A push tube slides 200 mm up and down inside a fixed steel post, driven by a lead screw's nut. The nut's friction tries to turn the tube, and this small part must prevent it.

- Radii from the common axis: post wall 16 to 18.97 mm at this place; tube outside 15.
- The aluminium tube has a lengthwise groove 5 mm wide, with its floor at 12 mm.
- The post's wall will be bored from outside to suit this part, 8 mm at most.
- A ring with a 38 mm bore is then screwed over the place, so nothing may stand out from the post.
- The turning moment reaches 1.6 N m when the lift stalls.
- The part must not fall into the post, and must come out for replacement once the ring is off.
- Grease is allowed. One per instrument, 200 a year.

A headed pin meets this with one radial hole. The shank is 4.9 mm across and 4.8 long under the head. With the head's seat bored at 17.4 mm radius, the tip reaches 12.6 mm: 2.4 mm into the groove and 0.6 clear of its floor.

The head, 6.9 mm across and 1.2 thick, keeps the pin from falling inward. Its edge stays just under the post's round surface, so the ring slides over and shuts it in without a screw.

A plain head would leave nothing to grip once the ring is off: it is sunk, with only 0.05 mm round it in a 7 mm bore, the tube bars the way from behind, and a magnet doesn't hold bronze. So the head has an M3 hole in the middle, tapped 3 mm deep, and a screw pulls the pin out. The drill goes 4.5 mm deep, and its point stops 1 mm short of the pin's tip.

At 1.6 N m the pin takes about 116 N, only 6 MPa in shear, or 10 where the M3 thread is cut, since it reaches 0.4 mm past the post's wall. But a round shank touches the groove's side along a line, so wear matters more than strength. I turn it from phosphor bronze, which slides well on greased aluminium, and chamfer the tip 0.3 mm. The groove should be checked for wear at service.

CAD program (FreeCAD, mm):

```python
"""Lift key. Reaches through the post into the push tube's greased keyway, and keeps the nut from turning; the guide ring shuts it in. Origin under its head."""

import FreeCAD as App
import Part
from FreeCAD import Vector

LIFT_KEY_D = 5
LIFT_KEY_L = 4.8
LIFT_KEY_HEAD_D = 7
LIFT_KEY_HEAD_T = 1.2
LIFT_KEY_PULL_D = 3  # M3 in the head, for the screw that pulls the key out
LIFT_KEY_PULL_CORE = 2.5
LIFT_KEY_PULL_L = 3
LIFT_KEY_PULL_DRILL_L = 4.5  # three pitches deeper than the thread


def half_section(*corners):
    """Half of a round piece, to be revolved about Z. A corner is (diameter, z)."""
    points = [Vector(d / 2, 0, z) for d, z in corners]
    return Part.Face(Part.makePolygon(points + points[:1]))


d, head = LIFT_KEY_D - 0.1, LIFT_KEY_HEAD_D - 0.1
pull, core = LIFT_KEY_PULL_D, LIFT_KEY_PULL_CORE
tapped, drilled = LIFT_KEY_HEAD_T - LIFT_KEY_PULL_L, LIFT_KEY_HEAD_T - LIFT_KEY_PULL_DRILL_L
chamfer = 0.3
key = half_section((0, -LIFT_KEY_L), (d - 2 * chamfer, -LIFT_KEY_L), (d, -LIFT_KEY_L + chamfer), (d, 0), (head, 0), (head, LIFT_KEY_HEAD_T),
                   (pull, LIFT_KEY_HEAD_T), (pull, tapped), (core, tapped), (core, drilled), (0, drilled - 0.18 * core)
                   ).revolve(Vector(0, 0, 0), Vector(0, 0, 1), 360)

result = key
Part.show(result)
```
